The slewing body of a machine tending arm sits on its first reducer and carries the shoulder, 200 a year, in coolant mist. From the reducer's top face on the slewing axis, x forward, y left and z up: the reducer has a 220 mm spigot and twelve M10 screws on 258 mm; its 164 mm input gear turns at z 25 to 43 and meshes with a 52 mm pinion on an upright motor of 130 mm flange and 110 mm pilot at y 104, z 75; the shoulder axis lies across at x 150, z 230, with an equal motor facing left at y 2 and a reducer of 186 mm spigot and sixteen M8 screws on 203 mm facing right at y −42. Shoulder torque peaks at 3 kN m, and in a crash a stop plate on the right face, 134 mm below and behind the shoulder axis, pushes with 76 kN. A 60 mm cable tube rises on the slewing axis; round it an 80 mm shaft seal and a 70 mm pipe are pressed in from below. At the rear, at x −170, z 18, the slewing stop's dog hangs on two M12 screws, 60 mm apart, and a 16 mm dowel.

Gear room, motor deck and shoulder wall belong in one piece, so that their bores keep their places. I cast it in sand round one core and mill it from four sides.

The shoulder is a single upright wall with the motor on one face and the reducer on the other, 44 mm apart, bored on one axis. Where it leaves the deck the wall is about 174 mm long and 41 mm thick. 3 kN m there is 3,000,000 / 207,000 = 14.5 MPa. The crash makes 76 × 0.134 = 10 kN m, nominally about 50 MPa but several times that at the corners. Grey iron could crack there. Ductile iron yields a little and holds.

The stop plate sits in a milled seat with screws and dowels, and an ear is cast on behind its rear screw. Below the upright motor a 58 mm bore lets the 52 mm pinion out with the motor, so the turret stays on its reducer during a change.

The model, in FreeCAD:

```python
"""Turret. z = 0 lies 295 mm below the reducer's top face; x and y are as in the brief."""

import math
import FreeCAD as App
import Part
from FreeCAD import Vector

X, Y, Z = Vector(1, 0, 0), Vector(0, 1, 0), Vector(0, 0, 1)
# size: pitch, drill, sink; ISO 261 and ISO 4762
METRIC = {5: (0.8, 4.2, 9.5), 6: (1, 5, 11), 8: (1.25, 6.8, 15), 10: (1.5, 8.5, 18), 12: (1.75, 10.2, 20), 16: (2, 14, 28)}
# Bolts and pins are (points, way, size, length, grip): points lie on the tapped face; way leads to the heads, which bear grip further on


def on(point, way):
    """The placement at a point that faces one of the six ways."""
    x = Y if abs(way.x) > 0.5 else X
    return App.Placement(Vector(point), App.Rotation(x, way.cross(x), way, "ZXY"))


def pos(x, y, z):
    return App.Placement(Vector(x, y, z), App.Rotation())


def ring(z, d, count, first=0):
    return [App.Rotation(Z, first + 360 * k / count).multVec(Vector(d / 2, 0, z)) for k in range(count)]


def grid(xs, ys, zs):
    return [Vector(x, y, z) for x in xs for y in ys for z in zs]


def both(half, middle=0):
    return middle - half, middle + half


def oblong(w, h, r, u=0, v=0):
    return [(u + i * w / 2, v + j * h / 2, r) for i, j in ((-1, -1), (1, -1), (1, 1), (-1, 1))]


def placed(place, shape):
    return shape.transformed(place.toMatrix())


def carried(place, *features):
    """Features that were sized in the frame at place."""
    return [[placed(place, tool) for tool in feature] for feature in features]


def drilled(points, way, d, depth, size=0, tap=0, flat=False):
    """Holes from points, against way."""
    r = d / 2
    point = 0 if flat else r / math.tan(math.radians(59))
    wall = [(size / 2, 0), (size / 2, -tap), (r, -tap)] if size else [(r, 0)]
    tool = spun([(0, 0), *wall, (r, -depth), (0, -depth - point)])
    return [placed(on(p, way), tool) for p in points]


def tapped(bolts, tap=0, depth=0):
    points, way, size, length, grip = bolts
    pitch, drill, sink = METRIC[size]
    tap = tap or math.ceil(length - grip + 1.5 * pitch)
    return drilled(points, way, drill, depth or tap + math.ceil(2.5 * pitch), size, tap)


def sunk(bolts, depth):
    points, way, size, length, grip = bolts
    return drilled([p + way * (grip + depth) for p in points], way, METRIC[size][2], depth, flat=True)


def seat(floor, mouth, d, inner=0, lead=0):
    """A round pocket on the z axis; inner is open already; lead: chamfer of a fit."""
    r, up = d / 2, 1 if mouth > floor else -1
    core, top = max(min(inner / 2 - 3, r - 2 * CUTTER_R), 0), mouth + up
    wall = [(r, mouth - up * lead), (r + lead, mouth), (r + lead, top)] if lead else [(r, top)]
    return [spun([(core, floor), (r, floor), *wall, (core, top)])]


def flat(point, way, w, h, height):
    """A milled face, by its middle."""
    return [prism(on(point, way), oblong(w, h, CUTTER_R), height + 1)]


def slot(start, end, w, height):
    """A keyway between two points of the x axis on its floor."""
    return [prism(pos(0, 0, 0), oblong(end - start + w, w, w / 2 - 0.01, (start + end) / 2), height + 1)]


def reamed(pins):
    """The undersize holes that dowels are pressed into; they stand out by their grip."""
    points, way, size, length, grip = pins
    return drilled(points, way, size - (0.03 if size > 6 else 0.02), length - grip + 2)


def clamp_bolts(bore, engaged=8):
    """A cable clamp stands on its place, with the cable along x."""
    return grid([0], both(bore / 2 + 8), [0]), Z, 5, clamp_height(bore) + engaged, clamp_height(bore)


def clamp_height(bore):
    return 5 * math.ceil((bore + 8) / 5) + 2


def plug_at(point, way):
    return [Vector(point)], way, 10, 8, 0


def pitch_radius(module, teeth):
    return module * teeth / 2


def motor_bolts(motor, engaged):
    return ring(0, motor["circle"], 4, 45), Z, motor["bolt"], motor["flange"] + engaged, motor["flange"]


def case_bolts(unit):
    return (ring(0, unit["circle"], unit["count"], 180 / unit["count"]), Z, unit["bolt"],
        unit["flange"] + 2 * unit["bolt"], unit["flange"])


SHOULDER_X = 150
SHOULDER_Z = 525
ACROSS = on((0, 0, 0), -Y)
J2_AXIS = pos(SHOULDER_X, 0, SHOULDER_Z) * ACROSS
STOCK = 3
DRAFT = 1.5
LEAD = 0.5
CUTTER_R = 8  # inside corners of milled faces
SHEET = 3.04
SHELL = 2.5
BIG_MOTOR = dict(frame=130, pilot=110, spigot=5, circle=145, bolt=8, flange=12)
BIG_MOTOR_BOLTS = motor_bolts(BIG_MOTOR, 13)
ARM_BUNDLE = 15.5
LEAD_BUNDLE = 9
J2_REDUCER = dict(od=220, body=186, circle=203, count=16, bolt=8, flange=29, wall=44)
CASE_PILOT = 8
CORD = 2
GROOVE, RECESS = 0.8 * CORD, 2.65  # depth and width of an O-ring's groove
J1_SEAL_OD = 80
J1_PILOT_D = 220
TURRET_Z = 295
J1_CASE_BOLTS = (ring(TURRET_Z, 258, 12, 15), -Z, 10, 65, 50)
CENTRE_GEAR, J1_PINION = (2, 80), (2, 24)  # module and teeth
J1_CENTRES = pitch_radius(*CENTRE_GEAR) + pitch_radius(*J1_PINION)
DECK, CHEEK = 370, 2  # the J1 motor's seat; the J2 motor's seat, left of the middle plane
TURRET_PROFILE = [(0, 286), (163, 286), (165, 332, 10), (112, 362, 20), (0, 366)]
TURRET_WALL = [(44, 300, 8), (160, 300, 20), (264, 440, 70), (264, 638, 90), (36, 638, 90)]
TURRET_DECK = [(-124, 306, 10), (60, 306, 10), (60, DECK + 6, 8), (-124, DECK + 6, 8)]
TURRET_HUMP = [(-74, 304, 22), (74, 304, 22), (74, DECK + 7, 12), (-74, DECK + 7, 12)]
TURRET_LUG = [(-196, 309, 10), (-120, 309, 10), (-120, 366, 10), (-196, 366, 16)]
LUG_Z, GEAR_ROOM_D, GEAR_ROOM_TOP, J1_SEAL_Z = 313, 176, 345, 354
J1_MOTOR_AT, J2_MOTOR_AT = pos(0, J1_CENTRES, DECK), on((SHOULDER_X, CHEEK, SHOULDER_Z), Y)
J2_REDUCER_AT = J2_AXIS * pos(0, 0, J2_REDUCER["wall"] - CHEEK)
DOG_X = -170
DOG_HEAD = 84
DOG_BOLTS, DOG_PINS = (grid([DOG_X], both(30), [LUG_Z]), -Z, 12, 40, 18), ([Vector(DOG_X, 0, LUG_Z)], -Z, 16, 36, 12)
CABLE_SHIELD_BOLTS = (grid((-38, 0), [-74], [DECK]), Z, 6, 12, SHEET)
PIPE_SEAT = 70
PIPE_COLLAR = J1_SEAL_Z + 3
PIPE_NECK = DECK + 8
J2_CLAMP = App.Placement(Vector(-90, -88, DECK), App.Rotation(Z, -65))
J2_LEAD_CLAMP = on((84, CHEEK, 412), Y)
SHOULDER_COVER_BOLTS = ([Vector(x, CHEEK, z) for x, z in ((243, 450), (243, 560), (185, 386), (176, 627))], Y, 5, 12, SHELL)
# a T of plate on a face about a joint's axis; x runs along its foot
J2_STOP = dict(radius=134, angle=240, face=36, t=38.1, foot=(-102, 54),
    bolts=(grid(both(38), [0], [0]), Z, 16, 50, 26), pins=(grid((-90, -64), [0], [0]), Z, 16, 50, 24))
J1_INLET = plug_at((0, 172, 342), Y)
J2_INLET = plug_at((SHOULDER_X, -22, 636), Z)


def stop_place(stop):
    return App.Placement(Vector(), App.Rotation(Z, stop["angle"] - 90)) * pos(0, stop["radius"], stop["face"])


def stop_seat(stop, height):
    return carried(stop_place(stop), slot(*stop["foot"], math.ceil(stop["t"]) + 4, height), tapped(stop["bolts"]), reamed(stop["pins"]))


def motor_face(motor):
    return flat((0, 0, 0), Z, motor["frame"] + 10, motor["frame"] + 10, STOCK)


def motor_seat(motor, inner):
    """The recess of the O-ring that the motor's flange squeezes, and the pilot bore under it."""
    return [seat(-GROOVE, 0, motor["pilot"] + 2 * RECESS, inner), seat(-motor["spigot"] - 2, -GROOVE, motor["pilot"], inner, 0.3)]


def reducer_seat(unit, inner):
    return [seat(0, STOCK, unit["od"] + 16, inner), seat(-CASE_PILOT - 1, 0, unit["body"], inner, 1), tapped(case_bolts(unit))]


def ports(plugs, *depths):
    """A spot face, and each plug's tapped hole, drilled on into the room behind it."""
    return [cut for plug, depth in zip(plugs, depths) for cut in (sunk(plug, 6), tapped(plug, 15, depth))]


def polygon(place, corners):
    """A wire from corners (u, v) or (u, v, radius)."""
    edges, ends = [], []
    for before, here, after in zip(corners[-1:] + corners[:-1], corners, corners[1:] + corners[:1]):
        p = Vector(here[0], here[1], 0)
        if len(here) > 2:
            r = here[2]
            a = (Vector(before[0], before[1], 0) - p).normalize()
            b = (Vector(after[0], after[1], 0) - p).normalize()
            half = a.getAngle(b) / 2
            middle = (a + b).normalize()
            start = place.multVec(p + a * (r / math.tan(half)))
            end = place.multVec(p + b * (r / math.tan(half)))
            arc = Part.Arc(start, place.multVec(p + middle * (r / math.sin(half) - r)), end).toShape()
        else:
            start = end = place.multVec(p)
            arc = None
        ends.append((start, arc, end))
    for (start, arc, end), following in zip(ends, ends[1:] + ends[:1]):
        if arc:
            edges.append(arc)
        if end.distanceToPoint(following[0]) > 1e-6:
            edges.append(Part.LineSegment(end, following[0]).toShape())
    return Part.Wire(edges)


def grown(corners, by):
    """An anticlockwise convex outline, moved outward."""
    out = []
    for before, here, after in zip(corners[-1:] + corners[:-1], corners, corners[1:] + corners[:1]):
        a, b = (Vector(q[1] - p[1], p[0] - q[0], 0).normalize() for p, q in ((before, here), (here, after)))
        shift = (a + b) * (by / (1 + a.dot(b)))
        out.append((here[0] + shift.x, here[1] + shift.y, here[2] + by))
    return out


def slab(place, corners, *heights, edge=0, draft=DRAFT):
    """An outline drawn from its plane to one height or two, with draft and rounded ends."""
    block = None
    for height in heights:
        end = grown(corners, -abs(height) * math.tan(math.radians(draft)))
        half = Part.makeLoft([polygon(place, corners), polygon(place * pos(0, 0, height), end)], True, True)
        block = block.fuse(half) if block else half
    for height in heights if edge else ():
        way = place.Rotation.multVec(Z) * height
        face = max(block.Faces, key=lambda f: f.CenterOfMass.dot(way))
        block = block.makeFillet(edge, face.Edges)
    return block


def prism(place, corners, height):
    return Part.Face(polygon(place, corners)).extrude(place.Rotation.multVec(Z) * height)


def spun(profile):
    """A profile (radius, z) revolved about z."""
    return Part.Face(polygon(ACROSS, profile)).revolve(Vector(0, 0, 0), Z, 360)


def boss(d, start, end, edge=3):
    """A drafted boss on the z axis, d across at its end."""
    return spun([(0, start), (d / 2 + abs(end - start) * math.tan(math.radians(2)), start), (d / 2, end, edge), (0, end)])


def motor_pad(motor):
    return slab(pos(0, 0, -1), oblong(motor["frame"] + 2, motor["frame"] + 2, 8), STOCK + 1, draft=10)


def end_draft(z):
    """What is taken off the underside, so that it leans away from the parting at y = 0."""
    return prism(on((-500, 0, 0), X), [(0, z), (200, z + 4.4), (200, z - 20), (-200, z - 20), (-200, z + 4.4)], 1000)


def turret_skin():
    turret = spun(TURRET_PROFILE).cut(end_draft(TURRET_Z - 5.6))
    for piece in (
        slab(ACROSS, TURRET_WALL, J2_REDUCER["wall"] - CHEEK - 3, edge=6),
        slab(ACROSS, TURRET_WALL, -CHEEK),
        placed(J2_MOTOR_AT, motor_pad(BIG_MOTOR)),
        placed(J2_AXIS, boss(J2_REDUCER["od"] + 1, 20, J2_REDUCER["wall"] - CHEEK + STOCK)),
        placed(J2_AXIS * stop_place(J2_STOP) * pos(*J2_STOP["bolts"][0][1]), boss(48, -J2_STOP["face"], STOCK)),  # ear for the stop's rear screw
        slab(ACROSS, TURRET_HUMP, -174, 20, edge=6),
        slab(ACROSS, TURRET_DECK, 112, -24, edge=4),
        slab(ACROSS, TURRET_LUG, *both(DOG_HEAD / 2 + 4), edge=6),
    ):
        turret = turret.fuse(piece)
    turret = turret.removeSplitter()
    turret = turret.cut(placed(J2_AXIS, boss(170, 60, 24, 6)))  # grease room behind the reducer
    return turret.cut(placed(J2_AXIS, spun([(0, -10), (49, -10), (48, 0), (49, 26), (0, 26)])))


def turret_room():
    """The centre gear's room and the cable tube's way."""
    return spun([(0, TURRET_Z - 50), (GEAR_ROOM_D / 2, TURRET_Z - 50), (GEAR_ROOM_D / 2, GEAR_ROOM_TOP, 4), (33, GEAR_ROOM_TOP),
        (33, DECK + 40), (0, DECK + 40)])


TURRET_HOLDING = drilled([J1_CASE_BOLTS[0][k] for k in (5, 8, 10)], -Z, METRIC[10][1], 66)  # drilled on through, to hold the casting on the mill
TRANSPORT_BOLTS = (grid(both(86), [129], [328]), Y, 10, 16, 0)  # for the transport brackets
TURRET_CUTS = [
    seat(TURRET_Z, TURRET_Z - 9, 336, 170), seat(TURRET_Z + CASE_PILOT + 1, TURRET_Z, J1_PILOT_D, 170, 1), tapped(J1_CASE_BOLTS),
    flat((-180, 0, LUG_Z), -Z, 62, DOG_HEAD + 18, LUG_Z - TURRET_Z), tapped(DOG_BOLTS), reamed(DOG_PINS),
    *carried(J2_MOTOR_AT, motor_face(BIG_MOTOR), *motor_seat(BIG_MOTOR, 90), tapped(BIG_MOTOR_BOLTS)), tapped(SHOULDER_COVER_BOLTS),
    *carried(J2_LEAD_CLAMP, tapped(clamp_bolts(LEAD_BUNDLE))),
    *carried(J2_REDUCER_AT, *reducer_seat(J2_REDUCER, 160)),
    *carried(J2_AXIS, *stop_seat(J2_STOP, 7)),
    flat((0, 106, DECK), Z, 170, 160, 8), flat((-58, -40, DECK), Z, 156, 170, 8), tapped(CABLE_SHIELD_BOLTS),
    *carried(J2_CLAMP, tapped(clamp_bolts(ARM_BUNDLE))),
    *carried(J1_MOTOR_AT, *motor_seat(BIG_MOTOR, 0), seat(-63, -7, 58), tapped(BIG_MOTOR_BOLTS)),
    seat(PIPE_COLLAR, GEAR_ROOM_TOP, J1_SEAL_OD, 60, LEAD), seat(PIPE_NECK + 1, PIPE_COLLAR, PIPE_SEAT, 60, LEAD),
    *ports([J1_INLET, J2_INLET], 42, 64),
    sunk(TRANSPORT_BOLTS, 18), tapped(TRANSPORT_BOLTS)]

turret = turret_skin().cut(turret_room())
for cut in [*TURRET_CUTS, TURRET_HOLDING]:
    turret = turret.cut(cut)

result = turret.removeSplitter()
Part.show(result)
```
